This is the floor of a benchtop vacuum oven for clean, dry rooms. Loaded, the oven weighs up to 130 kg and stands on four feet: on average 130 × 9.81 / 4 = 319 N each. Take x from the middle, y forward from the rear, height from the underside.

- Rails below: 35 wide, 626 long, at y 74, 284, 494; M6 foot studs at x ±282 on the outer two.
- Chamber bearers: M6, x 0, ±255, y 120, 522.
- Hinge pillar: M5, x −285.5, −209.5, y 546.5.
- ST4.2 from below: housing x ±305.5, y 36, 180, 390, 540; front frame x −260, −120, 20, 160, y 573; partition x 211.5, y 160, 310, 460; control panel x 224, 294, y 598.
- Rear panel: ST4.2, x ±93, ±279.5, height 11, between housing lips 597 apart.
- Earth studs: five M4, welded on top, at x 250, y 190, 280, 305, and x 286, y 55, 549; their washers are 12 across. The one at y 190 takes the earth from the mains block; the others pass it on to chamber, control panel, housing and front frame.

The control panel, 108 wide about x 259, stands on it and reaches y 614. 600 a year.

Almost everything in the oven is located from this sheet, so its main job is to hold many holes in the right places. I cut it by laser from 2 mm DC01 steel: all 29 floor holes come from one set-up. It is powder coated after the rails and the earth studs are welded on, with each stud and its washer's 12 mm seat masked, so that the earth terminals meet bare metal. The rails stiffen it, so it needs only one bend.

- **Rear lip:** 20 mm high, it gives the rear panel's screws an upright face with 3.3 mm pilots. At 595 mm long it clears the housing's lips by 1 mm a side.
- **Width:** 626 mm keeps the edge 4.5 mm inside the 635 mm housing.
- **Tongue:** 104 mm wide and 28 mm long, it carries the control panel and stays 2 mm inside its outline.
- **Holes:** 6.6 mm for the M6 bearer bolts and 4.8 mm for the tapping screws leave 0.6 mm of play for lining up. Holes of 8 mm over the feet give the stud ends room.

CAD program (build123d, mm):

```python
"""Base."""

from build123d import *

WIDTH = 635
DEPTH = 584
FOOT_H = 26
FOOT_X = 282
FOOT_STUD_ROOM = 8
RAIL_H = 8
RAIL_L = 626
RAIL_YS = (74, 284, 494)
BASE_T, BASE_W, BASE_LIP = 2, RAIL_L, 20
BASE_Z = FOOT_H + RAIL_H
LIP = 19
CORNER_R = 6
LIPS_APART = WIDTH - 2 * LIP - 2  # what fits between the housing's lips
PILOT = 3.3
CLEAR_ST = 4.8
CLEAR = {4: 4.5, 5: 5.5, 6: 6.6}
REAR_ROW_XS = (-279.5, -93, 93, 279.5)
REAR_LOWER = [(x, BASE_Z + 11) for x in REAR_ROW_XS]
BAY_X = 259
HOUSING_SCREWS = [(s * (WIDTH / 2 - 12), y) for s in (-1, 1) for y in (36, 180, 390, 540)]
FRAME_T = 1.5
FRAME_SCREWS = [(x, DEPTH - 11) for x in (-260, -120, 20, 160)]
PARTITION_X = 200.5
PARTITION_SCREWS = [(PARTITION_X + 11, y) for y in (160, 310, 460)]
BORE_L = 508
WALL = 5
FLANGE_Y = 594
BACK_Y = FLANGE_Y - BORE_L - WALL
RIB_PITCH = 210
RIB_Y = 292
RIB_YS = (RIB_Y, RIB_Y + RIB_PITCH)
BEARER_HOLE_Y = 38
BEARER_PITCH = 255
PERCH_HOLE_Y = 18
CARRIED_YS = (BACK_Y + PERCH_HOLE_Y + 1, RIB_YS[-1])  # the chamber's ribs that stand on the bearers
BEARER_YS = [y - PERCH_HOLE_Y for y in CARRIED_YS]
PILLAR_DEEP = 20
PILLAR_Y = DEPTH - FRAME_T - PILLAR_DEEP
CLEAT_L = 100
CLEAT_HOLE_Y = 16
CLEAT_PITCH = 76
CLEAT_X = (CLEAT_L - LIPS_APART) / 2
CLEAT_BOLTS = [(CLEAT_X + s * CLEAT_PITCH / 2, PILLAR_Y - CLEAT_HOLE_Y) for s in (-1, 1)]
PANEL_W = 108
PANEL_DEEP = 30
TONGUE_INSET = 2
PANEL_SCREWS = [(BAY_X + s * 35, DEPTH + 14) for s in (-1, 1)]
Y = Vector(0, 1, 0)
Z = Vector(0, 0, 1)
SIDES = (-1, 1)


def fold(corner, inward, up, length, leg, t, r=None, ear=0, mitre=False):
    """A square bend with its leg. corner: the middle of the sharp outer edge; ear: how far the leg runs past each end of the bend."""
    outer, half = (r or t) + t, length / 2 + ear
    tip = half - (leg - outer) * mitre
    with BuildPart() as flange:
        with BuildSketch(Plane(corner, x_dir=inward, z_dir=inward.cross(up))):
            with Locations((outer, outer)):
                Circle(outer)
                Circle(outer - t, mode=Mode.SUBTRACT)
            Rectangle(outer, outer, align=Align.MIN, mode=Mode.INTERSECT)
        extrude(amount=length / 2, both=True)
        with BuildSketch(Plane(corner, x_dir=up.cross(inward), z_dir=inward)):
            Polygon((-half, outer), (half, outer), (tip, leg), (-tip, leg), align=None)
        extrude(amount=t)
    return flange.part


with BuildPart() as base:
    with BuildSketch():
        with Locations((0, 2 * BASE_T)):
            Rectangle(BASE_W, DEPTH - 2 * BASE_T, align=(Align.CENTER, Align.MIN))
        with Locations((BAY_X, DEPTH)):
            RectangleRounded(PANEL_W - 2 * TONGUE_INSET, 2 * (PANEL_DEEP - TONGUE_INSET), CORNER_R)  # tongue under the control panel
        with Locations(*HOUSING_SCREWS, *FRAME_SCREWS, *PARTITION_SCREWS, *PANEL_SCREWS):
            Circle(CLEAR_ST / 2, mode=Mode.SUBTRACT)
        with Locations(*[(0, y + BEARER_HOLE_Y) for y in BEARER_YS]), GridLocations(BEARER_PITCH, 0, 3, 1):
            Circle(CLEAR[6] / 2, mode=Mode.SUBTRACT)
        with Locations(*CLEAT_BOLTS):
            Circle(CLEAR[5] / 2, mode=Mode.SUBTRACT)
        with Locations(*[(s * FOOT_X, y) for s in SIDES for y in RAIL_YS[::2]]):
            Circle(FOOT_STUD_ROOM / 2, mode=Mode.SUBTRACT)  # room for the feet's studs
    extrude(amount=BASE_T)
    add(fold((0, 0, 0), Y, Z, LIPS_APART, BASE_LIP, BASE_T))
    with BuildSketch(Plane.XZ), Locations(*[(x, z - BASE_Z) for x, z in REAR_LOWER]):
        Circle(PILOT / 2)
    extrude(amount=-BASE_T, mode=Mode.SUBTRACT)

result = base.part
```
